Users of our mini quadcopter will handle its lithium pouch cell every few minutes, so the cell needs a hard tray. A separate lid, 1.0 thick, closes it for good.

Datum: the pack's front end and underside; x runs to the rear, where it is pulled out.

- **Cell:** 22 x 17 x 7 with a 2.4 long protection strip behind it. Allow 0.7 for swelling.
- **Bay:** 19.6 between its side ribs. Hooks over the lid have undersides at z = 9.9. The bay's sides end at x = 25.4, and below z = 7.1 notches reaching 4 forward from there let fingertips in. Beyond the sides the pack may be 23 wide up to z = 7.3; above that it passes an opening 20.8 wide in the body's rear wall. Total length at most 28.
- **Catch:** rises 0.7 above the underside, 11 wide, with its square front face at x = 24.5. It must hold the 8 g pack at 100 g.

Fingers need something to pull. It must not open in a crash. 200,000 a year.

The tray is moulded in ABS with walls of 1.05 and is 27 long and 19.5 wide, so it slides with 0.05 to each rib. Inside, the height under the lid is 7.75: the cell plus 0.75 to swell.

A step in the underside at x = 24.4 meets the catch. Pulling at 100 g gives 7.8 N on 11 x 0.7, or 1.0 MPa. The step would leave only 0.25 of the floor, so the tray is thickened behind it.

Two ears at the rear make it 22 wide and give fingers a hold. They lie behind the bay's sides, so they don't hinder the slide. The parting line runs level with their tops.

The lid is welded on by ultrasound, since a snap could spring open in a crash. The rim is moulded with a ridge 0.3 high, which melts into a bead 0.5 wide and 0.1 high. Chamfered lower edges help the pack into the bay.

The part in OpenSCAD (millimetres):

```openscad
// Battery case, as it is after welding; welded = false gives it as moulded, with the ridge.
//
// The brief's datum, the pack's front end and underside, lies at x = -11.8 and z = 4.3 here.

$fn = 96;
eps = 0.01;

welded = true;

WALL = 1;
SLIGHT_DRAFT = 0.5;
GAP = 0.1;
RIM_Z = 11.6;
BAY_SIDE = 11;
BAY_Z = 3.2;
BAY_FLOOR = BAY_Z + WALL;
PACK_FRONT = -11.8;
PACK_REAR = 15.2;
PACK_SIDE = 9.75;
PACK_WALL = 1.05;
PACK_CORNER = 1.25;
CELL_T = 7;
CELL_SWELL = 0.75;
PACK_Z = BAY_FLOOR + GAP;
CELL_Z = PACK_Z + PACK_WALL;
LID_Z = CELL_Z + CELL_T + CELL_SWELL;
// the weld's bead, and the ridge that melts into it
WELD_W = 0.5;
WELD_H = 0.1;
DIRECTOR_H = 0.3;
EAR_X = 14;
EAR_TOP = RIM_Z - 0.2;
LATCH_X = 12.7;
LATCH_W = 12;
LATCH_BITE = 0.7;

rim = LID_Z - WELD_H;
bottom_chamfer = 0.4;
floor_fillet = 3 * GAP;

// A radius after narrowing by the draft over the height h
function drafted(r, h) = r - h * tan(SLIGHT_DRAFT);

function case_corner(inset) = max(PACK_CORNER - inset, 5 * GAP);

// Hulls a round child, standing on the axis of each corner
module oblong(x0, x1, half, corner) {
    hull()
        for (x = [x0 + corner, x1 - corner], y = [-half + corner, half - corner])
            translate([x, y, 0]) children();
}

module case_outline(inset = 0) {
    oblong(PACK_FRONT + inset, PACK_REAR - inset, PACK_SIDE - inset, case_corner(inset))
        children();
}

module block(x0, x1, half, z0, z1) {
    translate([x0, -half, z0]) cube([x1 - x0, 2 * half, z1 - z0]);
}

module shell() {
    case_outline()
        rotate_extrude()
            polygon([
                [0, PACK_Z],
                [drafted(PACK_CORNER, EAR_TOP - PACK_Z) - bottom_chamfer, PACK_Z],
                [drafted(PACK_CORNER, EAR_TOP - PACK_Z - bottom_chamfer), PACK_Z + bottom_chamfer],
                [PACK_CORNER, EAR_TOP],
                [PACK_CORNER, rim],
                [0, rim]
            ]);
}

module ears() {
    corner = 4 * GAP;
    z = PACK_Z + 0.4;
    oblong(EAR_X, PACK_REAR - GAP / 2, BAY_SIDE, corner)
        translate([0, 0, z])
            cylinder(h = EAR_TOP - z, r1 = drafted(corner, EAR_TOP - z), r2 = corner);
}

module cavity() {
    r = case_corner(PACK_WALL);
    // centre of the floor's fillet, tangent to the drafted wall
    c = drafted(r, rim - CELL_Z - floor_fillet) - floor_fillet / cos(SLIGHT_DRAFT);
    steps = 16;
    case_outline(PACK_WALL)
        rotate_extrude()
            polygon(concat(
                [[0, CELL_Z]],
                [for (i = [0:steps])
                    let (a = -90 + i * (90 - SLIGHT_DRAFT) / steps)
                    [c + floor_fillet * cos(a), CELL_Z + floor_fillet + floor_fillet * sin(a)]],
                [[drafted(r, -eps), rim + eps], [0, rim + eps]]
            ));
}

module catch_rebate() {
    block(LATCH_X - GAP, PACK_REAR + 1, LATCH_W / 2, PACK_Z - eps, PACK_Z + LATCH_BITE + GAP);
}

// The weld's bead, or before welding the energy director of the same volume
module weld() {
    foot = welded ? WELD_W : 2 * WELD_W * WELD_H / (DIRECTOR_H + WELD_H);
    height = welded ? WELD_H : DIRECTOR_H;
    taper = welded ? 0 : foot / 3;
    outer = (PACK_WALL - foot) / 2;
    inner = (PACK_WALL + foot) / 2;
    difference() {
        case_outline(outer)
            translate([0, 0, rim - eps])
                cylinder(h = height + eps, r1 = case_corner(outer), r2 = case_corner(outer) - taper);
        case_outline(inner)
            translate([0, 0, rim - 2 * eps])
                cylinder(h = height + 3 * eps, r1 = case_corner(inner), r2 = case_corner(inner) + taper);
    }
}

module battery_case() {
    difference() {
        union() {
            difference() {
                union() {
                    shell();
                    ears();
                }
                cavity();
            }
            // A rebate for the bay's catch, backed inside
            block(LATCH_X - GAP - PACK_WALL, PACK_REAR - WALL / 2, LATCH_W / 2 + PACK_WALL,
                  PACK_Z + WALL / 2, CELL_Z + LATCH_BITE + GAP);
        }
        catch_rebate();
    }
    weld();
}

battery_case();
```
